- Job: hold a copper contact block against two insulating bars, which may be squeezed but not drilled.
- The bars are 20 square with 2 mm edge radii, parallel, 42 apart. The block lies across their outer faces; this part bears on their inner faces.
- Datum: midway between the bars, on their inner faces.
- The block has two 9 mm holes for M8 screws, 40 apart along the bars and 11 from the datum toward one bar. Each screw is tightened to 15 N m from the block's side.
- Room: a moulded pocket 56.6 along the bars, 66.6 across them and 10.5 deep; screw ends may go deeper.
- No access from behind once assembled.
- 3600 a year.

Each M8 at 15 N m pulls about 15 / (0.2 x 0.008) = 9.4 kN, so the plate is a short beam under 18.8 kN. The bars' flat faces begin 23 from the middle. With the screws 11 off centre, the bending moment there is 18.8 x 34 x 12 / 46 = 167 N m.

The plate is 56 wide and 10 thick. Less two 8 mm holes, its section modulus is 40 x 10² / 6 = 667 mm³, and the stress 250 MPa. That would yield S235, so it is 42CrMo4. Ten millimetres also gives the M8 thread 1.25 diameters.

At 66 long it laps each bar by 12. The far bar takes only a quarter of the load, and the plate tapers to 32 wide toward it. The outline is laser cut, the holes are tapped, and the plate is tumbled and zinc plated. Being threaded, it needs no nut held in the closed pocket.

The model, in CadQuery:

```python
"""Clamp plate. Two screws, tightened to 15 N m, draw it and a copper block against a pair of pole bars, which are only squeezed.."""

import cadquery as cq


def pair(u, v):
    return [(-u, v), (u, v)]


BASE_SCREW_X = 20
BASE_SCREW_Y = 11
CLAMP_PLATE = (56, 66)
CLAMP_T = 10

x, y = (size / 2 for size in CLAMP_PLATE)
plate = (
    cq.Workplane("XY")
    .polyline([(12 - x, -y), (x - 12, -y), (x, 0), (x, y), (-x, y), (-x, 0)])
    .close()
    .extrude(-CLAMP_T)
)
plate = plate.edges("|Z").edges(">>Y[1]").fillet(10)
plate = plate.edges("|Z").edges("<Y or >Y").fillet(4)
plate = plate.cut(
    cq.Workplane("XY")
    .pushPoints(pair(BASE_SCREW_X, BASE_SCREW_Y))
    .circle(8 / 2)
    .extrude(-CLAMP_T)
)

result = plate
```
